Three of these stand between the body of a holding brake and its fixed friction plate, and their length sets how far the brake opens. Between those two faces lie a 4.75 mm armature and a lined disc of 6 mm, and 0.2 mm must remain. An M4 screw passes through each and clamps it.

They stand at 40 mm radius, while the disc turning beside them reaches 35.5 mm. The armature slides along them by the width of the gap and is kept from turning by them, with 163 N in all at that radius; its slots will be cut to suit, with 0.1 mm of play. No shims or adjustment are allowed. Sixty thousand are needed each year.

The length follows from the stack: 4.75 + 6 + 0.2 = 10.95 mm. An error here goes straight into a gap of only 0.2 mm, so both ends are ground after sintering. Pressing suits a small plain sleeve at 60,000 a year. Its pores must hold no oil, and any grinding fluid is washed and baked out of them: the lining turns close beside it, and oil there would weaken the brake's hold. The armature slides only 0.2 mm and does so dry.

I choose 8 mm outside. At 40 mm radius that leaves 0.5 mm to the turning disc, and a round guide needs no clocking when it is dropped in. The 4.3 mm bore clears the M4 screw and leaves a wall of 1.85 mm.

Both ends are bevelled, which keeps burrs off the seating faces. Even if one spacer took the whole 163 N, the load over the armature's 4.75 mm would be 163 / (8 x 4.75) = 4 MPa.

The model, in CadQuery:

```python
"""Brake spacer."""

import cadquery as cq

BRAKE_SEAT = 161.5
BRAKE_L = 19
BRAKE_GAP = 0.2
ARMATURE_T = 4.75
LINING_T = 2
DISC_T = 2
SPACER_D = 8
SPACER_BORE = 4.3
BRAKE_AT = BRAKE_SEAT - BRAKE_L
ARMATURE_AT = BRAKE_AT - BRAKE_GAP - ARMATURE_T
DISC_AT = ARMATURE_AT - LINING_T - DISC_T
SPACER_AT = DISC_AT - LINING_T


def section(points):
    """A half section (radius, z) to revolve about z."""
    return cq.Workplane("XZ").polyline(points).close()


stock = 0

a, r, length = SPACER_BORE / 2, SPACER_D / 2, BRAKE_AT - SPACER_AT
end = [(a, -stock), (r - 0.6, -stock), (r - 0.15, 0.3), (r, 0.3)]
spacer = section([*end, *((x, length - z) for x, z in reversed(end))]).revolve(360, (0, 0, 0), (0, 1, 0))

result = spacer
```
